An air hose and a bus cable cross under a bar of a robot tool, in a narrow gap between two gripper stations. They need one holder, 40 a year; half will hold only a hose.

Datum: an M3 thread in the bar's underside; x along the bar, y across it, z up, in mm.

- The bar's edge is at y 7.5 and at least 2.5 high.
- Hose: 6 thick, along y at x 6.5, z -5. Cable: 4 thick, along y at x 13.5, z -5.
- Brackets stand on both sides: keep between x -3.5 and x 18.
- A gripper's flat side runs from (-3.8, 8.2) to (1.2, 16.8), with its body on the side of smaller x.
- Other leads cross below z -10.9.
- Both lines are already connected at their ends when they are laid, and must come out again for service.
- The tool accelerates at up to 2 g.

Lines that are connected at both ends have to go in sideways, so both seats open downward. Each is as wide as its line, with a throat of 0.8 of that: 4.8 mm for the hose and 3.2 mm for the cable. Between the seats 2 mm of wall remain.

The wall is 2.4 mm thick, stands just outside the bar's edge and ends at z -9.1, above the crossing leads. The lines lie to one side of the screw, so their pull tends to turn the clip. A shoulder 2 mm high along the bar's edge stops that.

The foot starts at x -3.3, only 0.2 mm from the bracket. Its corner would cut into the gripper's side, so it has a 2 mm chamfer. PETG, printed with the wall on the bed, gives lips that flex along the layers.

CAD program (CadQuery, mm):

```python
"""Hose clip. Holds a manifold's hose and bus cable under an inner bar."""

import cadquery as cq

CLEAR = {2.5: 2.9, 3: 3.4, 4: 4.5, 6: 6.6}  # clearance holes, ISO 273 medium
GRIPPER_OFFSET = (-4.5, -17.5, 7.5)  # the middle of its top, from the bracket's seat under the bar
PLATE_T, PLATE_H = 10, 25
FOOT_W = 15
FOOT_IN = 83
BAR_PAD_H = 11.5
SEAT_PLAY = 0.2
FINGER_Z = -32
FINGER_L = 30
GRIPPER_Z = FINGER_L - FINGER_Z
BAR_Z = GRIPPER_Z - GRIPPER_OFFSET[2]
TOP = BAR_Z + BAR_PAD_H + PLATE_H
HOSE_X, BUS_X = 93, 100  # from the wrist's axis: the lanes of hose and bus cable, and their ports
BUS_D = 4
HOSE_D = 6
BLOCK_H = 19
ELBOW_DROP = 12.5
BLOCK_Z = TOP - PLATE_T
HOSE_LEVEL = BLOCK_Z - BLOCK_H - ELBOW_DROP
COMB_T, COMB_FOOT_T, COMB_FOOT_W, COMB_RIM, COMB_SHOULDER, THROAT = 2.4, 2, 10, 2, 2, 0.8  # a throat is that share of its line
CLIP_X = 86.5
BAR_EDGE = FOOT_W / 2 + SEAT_PLAY


def mirrored(half):
    """Corners on the +x side, and back down the -x side."""
    return half + [(-x, y) for x, y in half[::-1]]


def snap_seat(seat, line):
    """A round seat at the origin, with a throat and a lead-in that open towards -z, as deep as the wall."""
    throat, lip = THROAT * line / 2, seat / 2 + 0.3
    mouth = mirrored([(throat, 0), (throat, -lip), (throat + 0.4, -lip - 0.8), (throat + 0.4, -lip - COMB_RIM)])
    return (
        cq.Workplane("XZ")
        .circle(seat / 2)
        .extrude(-COMB_T)
        .union(cq.Workplane("XZ").polyline(mouth).close().extrude(-COMB_T))
    )


def bar_comb(lines, level, reach, foot):
    """A wall with a seat for each line (x, diameter), on a foot under the bar and a shoulder at its edge. Its origin is on its screw."""
    z, left, right = level - BAR_Z, min(x - d / 2 for x, d in lines) - COMB_RIM, max(x + d / 2 for x, d in lines) + COMB_RIM
    low = z - max(d for _, d in lines) / 2 - 1.1
    wall = (
        cq.Workplane("XZ", origin=(0, reach, 0))
        .moveTo(left, low)
        .rect(right - left, -low, centered=False)
        .extrude(-COMB_T)
    )
    for x, d in lines:
        wall = wall.cut(snap_seat(d, d).translate((x, reach, z)))
    side = (
        cq.Workplane("YZ", origin=(foot[0], 0, 0))
        .polyline([
            (-COMB_FOOT_W / 2, -COMB_FOOT_T),
            (reach + COMB_T, -COMB_FOOT_T),
            (reach + COMB_T, COMB_SHOULDER),
            (BAR_EDGE, COMB_SHOULDER),
            (BAR_EDGE, 0),
            (-COMB_FOOT_W / 2, 0),
        ])
        .close()
        .extrude(foot[1] - foot[0])
    )
    screw = cq.Workplane("XY").circle(CLEAR[3] / 2).extrude(-COMB_FOOT_T)
    return wall.union(side).cut(screw)


comb = bar_comb([(HOSE_X - CLIP_X, HOSE_D), (BUS_X - CLIP_X, BUS_D)], HOSE_LEVEL, BAR_EDGE, (FOOT_IN + SEAT_PLAY - CLIP_X, BUS_X - CLIP_X))
clip = comb.edges("|Z").edges("<X").edges(">Y").chamfer(COMB_SHOULDER)  # clears the gripper beside it

result = clip
```
